Inside a helicopter's hollow rotor shaft, bored 34 mm, a long member has to carry pitch commands from a crank at the bottom to a fork at the top, 1,028 mm from the crank's lower face to the fork's shoulder; 20 are needed a year. It slides in two bushes of 28 mm bore at the shaft's ends, surrounds a 12 mm stainless rod that makes a parallelogram with it at 26 mm spacing, and carries 770 N at that offset, which is 20 N m of bending. The fork has a spigot 24.4 mm across and 19 mm long, the crank grips the lowest 16 mm with an 8 mm pin at half that height, a bronze guide for the rod, 24.525 mm across and 16 mm long, is pressed into the foot, and the gearbox may warm everything by 60 K.

Any difference in length between this member and the rod inside it tilts the rotor's control. Carbon steel beside a stainless rod would differ by about 0.3 mm over 60 K, or 0.7 degrees at 26 mm. So I use stainless 304, which expands like the rod.

A drawn tube of 28 x 2 mm is sawn to 1,028 mm and ground to 27.85 mm, for 0.15 mm of play in the bushes. Bending gives about 24 MPa at the weakest plain section. The tube bows by some 0.9 mm, and it has 3 mm of room round it in the shaft.

Both ends are ground out to 24.5 mm for 20 mm. The upper seat takes the fork's spigot with a gap for brazing, and the lower one holds the rod's guide, with 0.025 mm of interference. One 8 mm hole, 8 mm from the foot, lets the pin fix the crank's direction.

The part in build123d (millimetres):

```python
"""Cyclic tube. Of the yaw rod's kind of steel, so that warmth doesn't tilt the rotor's control."""

import math
from collections import namedtuple
from build123d import *

PIN_NOSE_D = 8
CROSSHEAD_Z = 1800
LIFT = (-8, 18)  # travel of the swashplate; the yaw rod has the same, downward
CYCLIC_D, CYCLIC_WALL, CYCLIC_PLAY, CYCLIC_SEAT, CYCLIC_STROKE = 28, 2, 0.15, (24.5, 20), 3  # the tube round the yaw rod; the seats in its ends; its travel past the rod's
FORK_NECK = -20
CRANK_T = 16
ROD_BUSH_FLANGE = 3
GEAR_Z = 900
INNER_END = -118
PITCH = {3: 0.5, 4: 0.7, 5: 0.8, 6: 1, 8: 1.25, 10: 1.5, 12: 1, 16: 1.5}  # M12 and M16 are fine threads
CYCLIC_RANGE = (-LIFT[1] - CYCLIC_STROKE, CYCLIC_STROKE - LIFT[0])
YAW_ROD_Z = GEAR_Z + INNER_END - ROD_BUSH_FLANGE - CYCLIC_RANGE[1] - CRANK_T  # the foot of rod and tube
SHARP = "sharp"


def polar(r, angle, z=0):
    return Vector(r * math.cos(math.radians(angle)), r * math.sin(math.radians(angle)), z)


def outline(corners):
    """A polygon; a third number at a corner rounds it to that radius."""
    with BuildSketch() as sketch:
        Polygon(*[corner[:2] for corner in corners], align=None)
        for corner in corners:
            if len(corner) > 2:
                fillet(sketch.vertices().sort_by_distance((*corner[:2], 0))[0], corner[2])
    face = sketch.face()
    return face if face.normal_at().Z > 0 else -face


def turning(corners, edge=0.5):
    """Half the section of a turned piece, (radius, z), with its square outside corners chamfered; SHARP after a corner leaves it."""
    points = [Vector(*corner[:2]) for corner in corners]
    sense = sum(a.cross(b).Z for a, b in zip(points, points[1:] + points[:1]))
    broken = []
    for a, b, c, corner in zip(points[-1:] + points, points, points[1:] + points[:1], corners):
        size = 0 if SHARP in corner else min(edge, (a - b).length / 2.5, (c - b).length / 2.5)
        if size and b.X and (b - a).cross(c - b).Z * sense > 0 and abs((b - a).dot(c - b)) < 1e-6:
            broken += [b + (a - b).normalized() * size, b + (c - b).normalized() * size]
        else:
            broken.append(b)
    return Plane.XZ * outline([(p.X, p.Y) for p in broken])


Bore = namedtuple("Bore", "at along d depth kind sink left", defaults=("drill", 0, False))


def radial(count, r, z, *size, start=0):
    return [Bore(polar(r, start + 360 * k / count, z), -polar(1, start + 360 * k / count), *size) for k in range(count)]


def drilled(holes):
    """What the holes take out. Threads stand at their major diameter; the tap drill goes three pitches further."""
    tools = []
    for hole in holes:
        r, end = hole.d / 2, hole.depth
        side = [(hole.sink / 2, -0.5), (hole.sink / 2, 0), (r, hole.sink / 2 - r)] if hole.sink else [(r, -0.5)]
        side.append((r, end))
        if hole.kind == "tap":
            r, end = r - PITCH[hole.d] / 2, end + 3 * PITCH[hole.d]
            side += [(r, hole.depth), (r, end)]
        point = 0.6 * r * (hole.kind in ("tap", "blind"))
        tools.append(Plane(hole.at, z_dir=hole.along) * Solid.revolve(turning([(0, -0.5), *side, (0, end + point)], 0), 360, Axis.Z))
    return tools


def part_of(profile, holes=()):
    """A turned piece with its drilled holes."""
    with BuildPart() as piece:
        revolve(turning(profile), axis=Axis.Z)
        if holes:
            add(drilled(holes), mode=Mode.SUBTRACT)
    return piece.part


def shaft_holes(count, tube, z, d=PIN_NOSE_D, start=45):
    """For pins, each through one wall of a tube (outside, bore)."""
    return radial(count, tube[0] / 2, z, d, (tube[0] - tube[1]) / 2 + 2, "ream", start=start)


CYCLIC_L = CROSSHEAD_Z + FORK_NECK - YAW_ROD_Z
CYCLIC_TUBE = (CYCLIC_D - CYCLIC_PLAY, CYCLIC_D - 2 * CYCLIC_WALL)
CYCLIC_TUBE_HOLES = shaft_holes(1, CYCLIC_TUBE, CRANK_T / 2, start=0)

(outside, bore), (seat, depth) = CYCLIC_TUBE, CYCLIC_SEAT
stretches = [(outside, 0, CYCLIC_L), (seat, CYCLIC_L, CYCLIC_L - depth), (bore, CYCLIC_L - depth, depth), (seat, depth, 0)]

result = part_of([(d / 2, z, SHARP) for d, *ends in stretches for z in ends], CYCLIC_TUBE_HOLES)
```
